At the plus end of a row of AA cells, this part takes the current from the first cell to a soldered wire. The datum is the cell's axis where it meets the flat plastic wall behind the part. The pocket is 14.1 mm wide and 0.65 mm deep, and its floor is 7.25 mm below the axis. Keepers in front stand 1.95 mm off the wall. The cell's nub, at least 1.0 mm long, must touch with 6 N, while the flat end of a reversed cell must not. The wall is 1.2 mm thick and ends 7.25 mm above the axis; a lid lies at 8.75 mm. The wire waits behind the wall. A snap hook covers the pocket's top edge from 5.3 mm to one side. Current reaches 1.6 A. One goes in each product, 10,000 a year.

The contact point has to lie between 0.95 and 1.95 mm from the wall: a short nub with the cell's shoulder on the keepers still reaches 0.95, and a reversed cell stops at 1.95. A 0.5 mm plate with a 0.7 mm pressed pip puts it at 1.2 mm.

Brass C260 conducts well, forms without cracking and solders easily; nickel keeps the contact face clean. A press tool cuts, dimples and bends it.

The plate is 13.8 x 14.5 mm, with 0.15 mm of play at each side of the pocket. A 3 mm wide tag leaves its top edge, rises 1.2 mm and bends back over the wall. It passes 0.7 mm above the wall and 0.3 mm under the lid. It sits 2.8 mm off centre, which leaves 1 mm to the hook. Its inside bend radius equals the sheet's thickness. The tag is 5.5 mm long, so its 1.2 mm wire hole lies well behind the wall.

The model, in CadQuery:

```python
"""Plus contact. The origin is the datum, on the wall, and +z faces the cell; -y is up, and the hook is on the -x side."""

import cadquery as cq

CELL_PITCH = 15.4
CONTACT_T = 0.5
CONTACT_H = 14.5
CONTACT_R = 0.5
POCKET_RIB_T = 1.3
POCKET_PLAY = 0.15
CONTACT_GAP = POCKET_RIB_T + 2 * POCKET_PLAY
TAG_Y, TAG_W, TAG_L, TAG_RISE, TAG_BEND_R, TAG_HOLE_D, TAG_HOLE_AT = 2.8, 3, 5.5, 1.2, 0.5, 1.2, 4  # solder tag, bent back over the wall
PIP_D, PIP_H = 4, 0.7

edge, top = -CONTACT_H / 2, -CONTACT_H / 2 - TAG_RISE

plate = (
    cq.Workplane("XY")
    .box(CELL_PITCH - CONTACT_GAP, CONTACT_H, CONTACT_T, centered=(True, True, False))
    .edges("|Z")
    .fillet(CONTACT_R)
)

tag = (
    cq.Workplane("YZ", origin=(-TAG_Y, 0, 0))
    .moveTo(edge, 0)
    .lineTo(edge, CONTACT_T)
    .lineTo(top + TAG_BEND_R + CONTACT_T, CONTACT_T)
    .tangentArcPoint((top, -TAG_BEND_R), relative=False)
    .lineTo(top, -TAG_L)
    .lineTo(top + CONTACT_T, -TAG_L)
    .lineTo(top + CONTACT_T, -TAG_BEND_R)
    .tangentArcPoint((top + CONTACT_T + TAG_BEND_R, 0), relative=False)
    .close()
    .extrude(TAG_W / 2, both=True)
)
tag_hole = (
    cq.Workplane("XZ", origin=(-TAG_Y, top, -TAG_HOLE_AT))
    .circle(TAG_HOLE_D / 2)
    .extrude(CONTACT_T, both=True)
)

pip = cq.Workplane(obj=cq.Solid.makeCone(PIP_D / 2 + PIP_H, PIP_D / 2, PIP_H))

result = (
    plate.union(tag)
    .cut(tag_hole)
    .union(pip.translate((0, 0, CONTACT_T)))
    .cut(pip)
)
```
